This is the body of the twin headlamp on a spraying drone's nose. It joins the lamp's front to the drone's wall and holds the LED board. 200 a year; rain and hose water outside.

Datum: the centre of the lamp's front, with the axis pointing out of it.
- Front bezel, 5 mm deep: a hexagon with flats 82 mm wide at 15 mm above and below, points 54 mm out to each side, and corners of 9 mm radius. Its rear recess lies 1.5 mm inside that outline and is free from 2.5 mm behind the datum.
- Board: 1.6 mm thick, its back 14 mm behind the datum, with two 2.9 mm tapping screws 20 mm either side.
- Wall: crosses the axis 41.7 mm behind the datum, leaning 10.6° so that the lamp looks down. Two more such screws come through it, 20 mm either side, with a 6 mm lead hole between.
- A canopy's rim lies 23 mm above the datum. Stay below it.

The screw holes at the back lean 10.6° to those at the front, so a mould would need extra angled cores. At 200 a year, printing in PA12 powder is the sensible choice, and it takes tapping screws well.

The shell follows the bezel's outline 0.4 mm inside it, with walls 2.6 mm thick. At the front it steps in to a 1.3 mm lip, with 0.2 mm of play a side in the bezel's recess, to locate the bezel for gluing. The lip is 99 mm wide, and powder printing holds about ±0.3 mm on that. With 0.1 mm a side, 0.2 mm in all, the largest lips would be 0.1 mm too wide to go in; with 0.4 mm in all, they go in with 0.1 mm to spare. A band 48 mm wide runs along the top and bottom.

The back is cut to the wall's angle, so the housing itself sets the downward look. The top is trimmed 0.3 mm under the canopy's rim.

Inside, two ribs 7 mm wide run from floor to roof, 20 mm either side. Their front ends carry the board and take its screws in 2.3 mm pilot holes. The wall's screws enter from behind, through the closed back and into the same ribs, so one pair of ribs serves all four. The lead passes between them.

Screwed up dry, the back would let hose water creep along the wall to the lead hole and the screw holes, and on into the lamp and the drone. So just before the housing is screwed on, its back gets an unbroken 2 mm bead of silicone sealant, in one loop round all three holes. The sealant is a neutral-cure one, as the acetic kind gives off acid that corrodes the LED board. Whenever the lamp is taken off, the old bead is cleaned away and a new one laid.

The model, in build123d:

```python
"""Lamp housing."""

import math
from build123d import *

UP = (Align.CENTER, Align.CENTER, Align.MIN)
DOWN = (Align.CENTER, Align.CENTER, Align.MAX)
TAPPING_PILOT = 2.3
ARM_Z = 410
BODY_Y = 127
PLATE_T = 2
CLAMP_H = 44
ROOF_Z = ARM_Z + CLAMP_H / 2
RIM_Z = ROOF_Z + PLATE_T
SURROUND_DRAFT = 0.6
LAMP_AT, LAMP_TILT, LAMP_TIP, LAMP_FLAT, LAMP_H, LAMP_CORNER = (0, -168, 411), 10, 54, 41, 30, 9
BEZEL_H = 5
BEZEL_LIP = 1
BEZEL_WALL = 1.5
LAMP_FACE_T = 1.5
LAMP_BAND_W, LAMP_BAND_H = 48, 1.5
LAMP_BOARD_Z, LAMP_BOARD_SCREW, LAMP_MOUNT_X, LAMP_MOUNT_Z, LAMP_LEAD_D = -14, 20, 20, 418, 6


def both_sides(half):
    return [*half, *[(-u, v) for u, v in half[::-1]]]


WALL_LEAN = math.tan(math.radians(SURROUND_DRAFT))  # the drone's nose wall leans back by 0.6°; BODY_Y is its distance from the drone's centre at the height ARM_Z
LAMP = Location(LAMP_AT, (90 + LAMP_TILT, 0, 0))
NOSE_WALL = Location((0, -BODY_Y + (LAMP_MOUNT_Z - ARM_Z) * WALL_LEAN, LAMP_MOUNT_Z), (90 - SURROUND_DRAFT, 0, 0))


def lamp_outline(inset=0):
    with BuildSketch() as outline:
        Polygon(*both_sides([(LAMP_FLAT, -LAMP_H / 2), (LAMP_TIP, 0), (LAMP_FLAT, LAMP_H / 2)]), align=None)
        if inset:
            offset(amount=-inset, kind=Kind.INTERSECTION)
        fillet(outline.vertices(), LAMP_CORNER - inset)
    return outline.sketch


wall = LAMP.inverse() * NOSE_WALL
front = -BEZEL_LIP - LAMP_FACE_T
with BuildPart() as housing:
    extrude(Plane.XY.offset(-BEZEL_H) * lamp_outline(0.4), -45)
    with BuildSketch(Plane.XY.offset(-BEZEL_H - 1)):
        RectangleRounded(LAMP_BAND_W, LAMP_H + 2 * LAMP_BAND_H - 0.8, 1.5)
    extrude(amount=-44)
    split(bisect_by=Plane(wall))  # the back; a bead of sealant round its three holes seals it to the wall
    split(bisect_by=Plane(LAMP.inverse() * Pos(0, 0, RIM_Z - 0.3)), keep=Keep.BOTTOM)  # stays under the canopy's rim
    extrude(Plane.XY.offset(-BEZEL_H) * lamp_outline(BEZEL_WALL + 0.2), BEZEL_H + front)  # the lip, with 0.2 mm of play a side for printing
    extrude(Plane.XY * lamp_outline(3), -36, mode=Mode.SUBTRACT)
    with Locations(*[(side * LAMP_BOARD_SCREW, 0, LAMP_BOARD_Z) for side in (-1, 1)]):
        Box(7, LAMP_H - 4, 23, align=DOWN)
        Cylinder(TAPPING_PILOT / 2, 10, align=DOWN, mode=Mode.SUBTRACT)
    with Locations(*[wall * Pos(side * LAMP_MOUNT_X, 0, 0) for side in (-1, 1)]):
        Cylinder(TAPPING_PILOT / 2, 10, align=UP, mode=Mode.SUBTRACT)
    with Locations(wall):
        Cylinder(LAMP_LEAD_D / 2, 10, align=UP, mode=Mode.SUBTRACT)

result = housing.part
```
